In an electronic pipettor a ram drives 96 pistons up and down. Two steel guides, 80 mm apart, stand on the ram and keep it from turning with its screw, which has a 2 mm lead. Each guide needs a bearing that also limits the stroke.

The bearing sits in a reamed 9 mm hole through an aluminium plate 8 mm thick. The guide is 5.96 mm in diameter, with a 10 mm head at its upper end. Measured from the plate's top face, the ram below must stop at 18.5 mm down, and the guide's head at 3 mm up.

The screw works with up to 410 N, and can run against either stop with 800 N, shared by both guides. The machine fills about 150 plates a day at 5 to 40 °C. Yearly need: 600.

One turned bush does both jobs, because its two ends are the stops. The flange is 3 mm thick and meets the guide's head; the lower end reaches 18.5 mm below the plate's top face and meets the ram. The guide thus gets 21.5 mm of bearing in a plate of only 8 mm.

The side load is small: 410 x 2 / (2π x 80) = 1.6 N on each guide. Phosphor bronze suits a steel guide that slides all day, and the 6.1 mm bore leaves 0.14 mm of play.

Two rigid bushes 80 mm apart could bind. The body is therefore 8.96 mm, loose in its hole, and is fixed with retaining compound that sets while the guides are in place. They line up the bushes themselves.

At the upper stop the ram pushes the bush out of the plate, against the compound alone: 400 / (π x 9 x 8) = 1.8 MPa. At the lower stop the 12 mm flange carries the force.

The model, in OpenSCAD:

```openscad
// Guide bush.

$fn = 96;

STROKE = 16;
BLOW_OUT = 2;
EJECT = 8;
PARK = 2.5;
TRAVEL = STROKE + BLOW_OUT + EJECT;
BLOCK_H = 36;
SEAL_T = 5;
PISTON_PLATE_T = 8;
DRIVE_PLATE_T = 6;
PISTON_Z = BLOCK_H + SEAL_T + TRAVEL;
DRIVE_TOP = PISTON_Z + PISTON_PLATE_T + DRIVE_PLATE_T;
MAGNET_H = 7;
KEEPER_T = 3;
RAM_Z = DRIVE_TOP + KEEPER_T + MAGNET_H;
RAM_H = 18;
WALL_TOP = 122;
MOTOR_PLATE_T = 8;
MOTOR_Z = WALL_TOP + MOTOR_PLATE_T;

BUSH_L = MOTOR_Z - RAM_Z - RAM_H - PARK;  // its ends stop the ram
BUSH = [
    [3.05, 3],
    [6, 3],
    [6, 0],
    [4.48, 0],
    [4.48, 0.5 - BUSH_L],
    [4.2, -BUSH_L],
    [3.05, -BUSH_L]
];

rotate_extrude()
    polygon(BUSH);
```
